Standard robot flanges have their screws too close to the middle for this torch mount. A piece between the two has to change the pattern and keep both in line.

Datum: the flange's face, z toward the tool.

- Flange, ISO 9409-1-40-4-M6: recess 25 mm, 6.5 deep; four M6 threads on a 40 mm circle, 9.5 deep, at 45° to the dowel; a 6 mm dowel on that circle, standing out 6 mm.
- Mount: 70 mm across, flat, with a 24.96 mm pilot 2.5 mm long; four M5 screws in 5.5 mm holes on a 56 mm circle, one in line with the dowel, reaching 8 mm in.
- Load: 240 N at the flange, and 15 N m when the torch is knocked.
- The tool must return to its place after removal.

Two pilots on one axis call for turning, and 6061-T6 saves payload. The back has a 24.96 mm pilot, 5 mm long; the front has a 25 mm recess, 4 mm deep, for the mount.

Because the pilot already centres the piece, a round dowel hole would fight it. The dowel gets a slot instead, 6.02 mm wide and 8 mm long toward the middle, which only fixes the angle.

The M6 heads are sunk 7 mm so that the mount lies flat over them. At 19 mm thickness 12 mm stays below the heads, and a 20 mm screw reaches 8 mm into the flange's 9.5 mm of thread. The M5 threads, 12 mm deep, lie between the M6 screws at 45° to them.

The mount covers the M6 heads, so it has to come off first. Its M5 screws alone would not bring it back to its angle: 0.25 mm of play at 28 mm from the axis lets it turn 0.5° either way. So the front has a reamed hole, 7 mm deep, for a 4 mm dowel, pressed 6 mm in and standing out 6 mm. It lies 28 mm from the axis and, seen from the front, 22.5° clockwise from the M5 thread that is in line with the flange's dowel.

The mount's designer is asked for a slot to take this dowel, 4.02 mm wide, 6 mm long and 7 mm deep, pointing to the middle. Its 0.02 mm of play lets the mount turn only 0.02° either way; without the slot the mount can't lie flat. The mount's own joints that open with this one need a dowel too, or the tool can still turn there.

CAD program (OpenSCAD, mm):

```openscad
// Adapter.

$fn = 96;

FLANGE_X = 124;
LEAD_IN = 0.5;
PLAY = 0.04;
TIGHT = 0.01;
SLIP = 0.02;
PITCH_M5 = 0.8;
TAP_DRILL_M5 = 4.2;
CLEAR_M6 = 6.6;
COUNTERBORE_M6 = 11;

FLANGE_CIRCLE = 40;
FLANGE_RECESS = 25;
SPACER_X = 143;
MOUNT_CIRCLE = 56;
ADAPTER_T = SPACER_X - FLANGE_X;
PILOT_T = 5;
ADAPTER_D = 70;
BORE = 14;
RECESS_T = 4;
SCREW_HEAD = 7;

eps = 0.01;

// Places its children evenly on a circle of the given diameter.
module ring(circle, count, start = 0) {
    for (k = [0 : count - 1])
        rotate([0, 0, start + 360 * k / count])
            translate([circle / 2, 0, 0])
                children();
}

// A hole that goes down from z = 0 and opens the face there.
module drill(d, depth) {
    translate([0, 0, -depth])
        cylinder(d = d, h = depth + eps);
}

// A thread at its nominal size, with the tap drill two pitches deeper.
module tap_m5(depth) {
    drill(5, depth);
    drill(TAP_DRILL_M5, depth + 2 * PITCH_M5);
}

module pocket(x, y, radius, depth) {
    translate([0, 0, -eps])
        linear_extrude(depth + eps)
            offset(r = radius)
                square([x - 2 * radius, y - 2 * radius], center = true);
}

// The turned body, with a chamfer on each corner that stands out.
module body() {
    pilot_r = (FLANGE_RECESS - PLAY) / 2;
    outer_r = ADAPTER_D / 2;
    bore_r = BORE / 2;
    recess_r = FLANGE_RECESS / 2;
    floor_z = ADAPTER_T - RECESS_T;

    rotate_extrude($fn = 192)
        polygon([
            // outside
            [pilot_r - LEAD_IN, -PILOT_T],
            [pilot_r, -PILOT_T + LEAD_IN],
            [pilot_r, 0],
            [outer_r - LEAD_IN, 0],
            [outer_r, LEAD_IN],
            [outer_r, ADAPTER_T - LEAD_IN],
            [outer_r - LEAD_IN, ADAPTER_T],
            // inside
            [recess_r + LEAD_IN, ADAPTER_T],
            [recess_r, ADAPTER_T - LEAD_IN],
            [recess_r, floor_z],
            [bore_r + LEAD_IN, floor_z],
            [bore_r, floor_z - LEAD_IN],
            [bore_r, -PILOT_T + LEAD_IN],
            [bore_r + LEAD_IN, -PILOT_T]
        ]);
}

difference() {
    body();

    // counterbored flange screws
    translate([0, 0, ADAPTER_T])
        ring(FLANGE_CIRCLE, 4, 45) {
            drill(COUNTERBORE_M6, SCREW_HEAD);
            drill(CLEAR_M6, ADAPTER_T + eps);
        }

    // mount screws
    translate([0, 0, ADAPTER_T])
        ring(MOUNT_CIRCLE, 4)
            tap_m5(12);

    // the pilot centres it, so the dowel has a slot
    translate([0, FLANGE_CIRCLE / 2, 0])
        pocket(6 + SLIP, 8, 2.5, 7);

    // a dowel pressed in here clocks the mount
    translate([0, 0, ADAPTER_T])
        ring(MOUNT_CIRCLE, 1, 67.5)
            drill(4 - TIGHT, 7);
}
```
